Clips for guard panels are screwed to the closed tubes of a gym machine's frame. Nobody can reach inside to hold a nut, so each tube needs a fixed thread. Four a machine, 1,200 a year.

Datum: the tube's outer face, on the screw's axis.

- The tube is mild steel with a 2.5 mm wall. Its hole is 14 mm across, with a 90° countersink that opens to 18 mm at the face.
- An M8 screw enters from outside and reaches 12 mm past the face. There is free space behind the wall.
- The clip lies flat on the tube, so nothing may stand proud.
- The thread is welded in before the frame is powder coated.
- Someone leaning on a panel can pull on the screw with 0.6 kN.

The part has to find its own depth, leave room for a weld and end flush. I turn it from mild steel bar with a collar near the front.

The collar is 15 mm across and lies 1.5 mm below the face. The countersink is just as wide at that depth, so the nut drops in until its front is level with the tube. From the collar, a chamfer narrows to 12 mm at the face. It forms a V groove with the countersink, 1.5 mm deep and 3 mm wide at the top. The weld fills this and is dressed flat for the clip.

Behind the collar the body is 13.8 mm, an easy fit in the 14 mm hole, with a chamfered end to lead it in. A length of 10 mm gives more than a full diameter of thread, and the screw's tip passes out at the back.

Weld heat would distort a finished thread, so M8 is tapped last, before coating, and masked.

CAD program (OpenSCAD, mm):

```openscad
// Upright nut.

$fn = 96;

WELD_NUT = [[8, 14, 10], [12, 20, 14]];  // thread, outside, length
WELD_GROOVE = 2;  // depth of the hole's countersink
NUT_SEAT = 0.5;   // how much of it the collar takes; the weld fills the rest and is dressed flush

d = 8;

size = [for (row = WELD_NUT) if (row[0] == d) row][0];
outside = size[1];
length = size[2];
body = outside - 0.2;
collar = outside + 2 * NUT_SEAT;
root = WELD_GROOVE - NUT_SEAT;

// A piece turned about Z through corners [diameter, z]
module turned(corners) {
    rotate_extrude()
        polygon([for (c = corners) [c[0] / 2, c[1]]]);
}

turned([
    [d, 0],
    [collar - 2 * root, 0],
    [collar, -root],
    [body, -WELD_GROOVE - 0.1],
    [body, 1 - length],
    [body - 2, -length],
    [d, -length],
]);
```
